A fuse box lies under the sloping shoulder of a fire robot's deck. This part closes the opening above it. Datum: the opening's centre, in the plane of the deck.

- Opening: 128 x 84 mm with 10 mm corners, in 3 mm sheet.
- Six closed M5 nuts are welded under the deck, at 0 and ±73 mm along and ±51 mm across.
- A rubber gasket, 2.5 mm thick, is to be squeezed evenly to 2 mm.
- IP65: rain, hose water and the robot's own cooling spray.
- Opened with a hand tool to change a fuse, and put back many times.
- It bears no load but the gasket's.
- 120 a year.

Even pressure on the gasket is the whole task. A flat plate does it if it is stiff between its screws, so I use 3 mm S235 with screws no more than 102 mm apart. Against solid rubber that is not stiff enough. Even a soft grade (E about 2 MPa) pushes back with 0.4 MPa when squeezed by a fifth, which is 8 N/mm on the 20 mm land at the ends. With 47.5 mm of the plate's length sharing the load (I = 107 mm⁴), the plate would bow between the end screws by 5 x 8 x 102⁴ / (384 x 210,000 x 107) = 0.5 mm, the whole of the squeeze. Nor would a gasket alone stop the screws when it is down to 2 mm.

So I ask two things of the gasket's designer. The first is soft closed-cell EPDM, which needs only about 0.05 MPa and bows the plate by 0.06 mm. The second is a stainless steel ring for each screw to come tight on, 2 mm thick and 9 mm across, with a 5.5 mm bore. It sits in an 8.5 mm hole in the gasket, which grips it, so that it doesn't drop among the fuses when the hatch is off. The plate needs nothing more for this: its flat underside rests on the rings. The model holds only the plate, without the gasket or the rings. Folded edges would add stiffness, but with that gasket nothing here asks for it.

The plate is 168 x 120 mm. It overlaps the opening by 20 mm at the ends and 18 mm along the sides, which puts the screws near the middle of the sealing land: 9 mm from the opening, and 9 to 11 mm from the plate's edge. That leaves at least 4.5 mm of gasket on every side of a ring. The corners have a 10 mm radius.

Six 5.5 mm holes leave play for the welded nuts. Laser cutting makes outline and holes in one pass, without tooling. Powder coat keeps the rust off.

The model, in build123d:

```python
"""Hatch. z = 0 is its underside, which lies on the squeezed gasket and its spacer rings, 2 mm above the plane of the deck."""

from build123d import *

CLEAR = {3: 3.4, 4: 4.5, 5: 5.5, 6: 6.6, 8: 9, 10: 11, 12: 13}
SHEET = 3
HATCH_SIZE = (168, 120)
HATCH_SCREWS = [(x, y) for x in (-73, 0, 73) for y in (-51, 51)]


def drill(points, d, plane=Plane.XY, depth=None):
    """Holes at points of a plane: through the piece, or to a depth below the plane."""
    with Locations(*[plane.location * Pos(*p) for p in points]):
        if depth:
            Cylinder(d / 2, depth, align=(Align.CENTER, Align.CENTER, Align.MAX), mode=Mode.SUBTRACT)
        else:
            Hole(d / 2)


size = HATCH_SIZE
holes = HATCH_SCREWS
t = SHEET

with BuildPart() as p:
    with BuildSketch():
        RectangleRounded(*size, 10)
    extrude(amount=t)
    drill(holes, CLEAR[5])

result = p.part
```
